- Closes the warm end of a hollow displacer in a cryopump's cold head, keeps its regenerator in place and lets helium through. Datum: the displacer's top, measured downward.
- Displacer: 60 mm bore. A porous disc, 60 mm across, lies 16 mm down and must be held at its edge and fed over most of its face.
- The cylinder's roof comes within 1 mm of the datum.
- Drive rod: 9.95 mm across, on the axis, its end 14.5 mm down.
- A steel cross pin, 5 mm across, runs through displacer, cap and rod, 8 mm down. The rod loads its middle with 300 N, reversing 72 times a minute; the displacer's wall holds its ends, 60 mm apart.
- Rod and cap must float slightly on the pin.
- Surroundings: dry helium near room temperature, without oil.
- Make 300 a year.

Besides closing the displacer, the cap has to help the cross pin. Alone over 60 mm, the pin would see 300 × 60 / 4 / 12.3 mm³ = 366 MPa. The cap's 5.1 mm cross hole lets it float, but once the pin has bent 0.1 mm the cap takes part of the load. That calls for a stiff material. Aluminium 6061-T6 serves, and its heat conduction does no harm at the warm end.

The cap is a disc, 59.9 mm across and 16 mm thick, so it fills the space above the porous disc and ends flush. A 10.1 mm centre bore takes the rod with 0.15 mm of play.

Four 8 mm holes pass the gas. They lie at 45° to the pin, which leaves 6 mm of metal between them and its hole. Underneath, a recess 50 mm across and 2 mm deep spreads the gas over the porous disc, and the 5 mm rim round it holds the disc down.

It is turned from bar and cross-drilled in a jig.

The model, in FreeCAD:

```python
"""First displacer cap. z = 0 is its underside, 16 mm below the displacer's top; z runs up."""

import FreeCAD as App
import Part
from FreeCAD import Vector
from math import cos, radians, sin


def polar(radius, angle):
    return radius * cos(radians(angle)), radius * sin(radians(angle))


def circle(radius, angles):
    return [polar(radius, a) for a in angles]


DIAGONAL = range(45, 360, 90)
CAP_1_H = 16
LINK_HOLE = 5.1
CAP_1_HOLES = circle(18, DIAGONAL)

radius = 59.9 / 2
cap = Part.makeCylinder(radius, CAP_1_H)

inside = [
    Part.makeCylinder(50 / 2, 2),
    Part.makeCylinder(10.1 / 2, CAP_1_H),
]
link_hole = Part.makeCylinder(
    LINK_HOLE / 2, 2 * radius + 2, Vector(0, -radius - 1, CAP_1_H / 2), Vector(0, 1, 0)
)
gas_holes = [Part.makeCylinder(8 / 2, CAP_1_H, Vector(x, y, 0)) for x, y in CAP_1_HOLES]

for tool in inside + [link_hole] + gas_holes:
    cap = cap.cut(tool)

result = cap.removeSplitter()
Part.show(result)
```
